An arm's elbow turns on two M5 bolts, which also clamp hard onto the cuff's bars, with up to 2 kN each. We need a part on each bolt that lets the strap swing freely while the bolt is tight. The strap is 2.5 mm thick, with a reamed eye of 7.0 mm. The bar lies on its inner side and the bolt's head comes from the outer side, where a nylon ear has a clear round seat 11 mm across. The head must not bear on nylon or strap. The eye carries 35 N and swings through 130° all day, in sweat, without regular oiling. Two per arm make forty a year.

The bolt must clamp something other than the strap, so I make a flanged sleeve slightly longer than the strap is thick: 2.7 mm against 2.5 from shoulder to end, which leaves 0.1 mm free on each side. 2.5 mm sheet can be about 0.1 mm over, which would take up all the play of a 2.6 mm sleeve and let the bolt clamp the strap. I have the 2.7 mm ground to within 0.02 mm, so even a strap of 2.6 mm keeps at least 0.08 mm in all. One of 2.4 mm has about 0.3 mm of side play, and still swings freely. The journal is 6.96 mm across in the 7.0 mm eye, and the bore is 5.3 mm for the M5 bolt.

The flange, 10 mm across and 0.8 mm thick, takes the bolt's head, keeps the strap on and fits the 11 mm seat.

The wall is only 0.83 mm. At the chamfered end about 9.7 mm² is left, so 2 kN presses it with 206 MPa, about where soft stainless yields. I turn it from 420 steel, harden it, and grind journal, shoulder and ends. The hard surface also suits a joint that runs almost dry.

The part in CadQuery (millimetres):

```python
"""Elbow sleeve."""

import cadquery as cq

EYE_SLEEVE, EYE_BOLT, EYE_PLAY = 6.96, 5.3, 0.1  # the cuff's M5 bolts clamp these sleeves on its bars, which lie inside the straps
EYE_FLANGE = 10
EYE_FLANGE_T = 0.8
STRAP_T = 2.5

SLEEVE_L = STRAP_T + 2 * EYE_PLAY  # ground to within 0.02, for the strap's sheet can be 0.1 over
SLEEVE_OUTSIDE = [(EYE_FLANGE / 2, -EYE_FLANGE_T), (EYE_FLANGE / 2, 0), (EYE_SLEEVE / 2, 0), (EYE_SLEEVE / 2, SLEEVE_L - 0.3), (EYE_SLEEVE / 2 - 0.3, SLEEVE_L)]

sleeve = (
    cq.Workplane("XZ")
    .polyline([(EYE_BOLT / 2, -EYE_FLANGE_T), *SLEEVE_OUTSIDE, (EYE_BOLT / 2, SLEEVE_L)])
    .close()
    .revolve(360, (0, 0, 0), (0, 1, 0))
)

result = sleeve
```
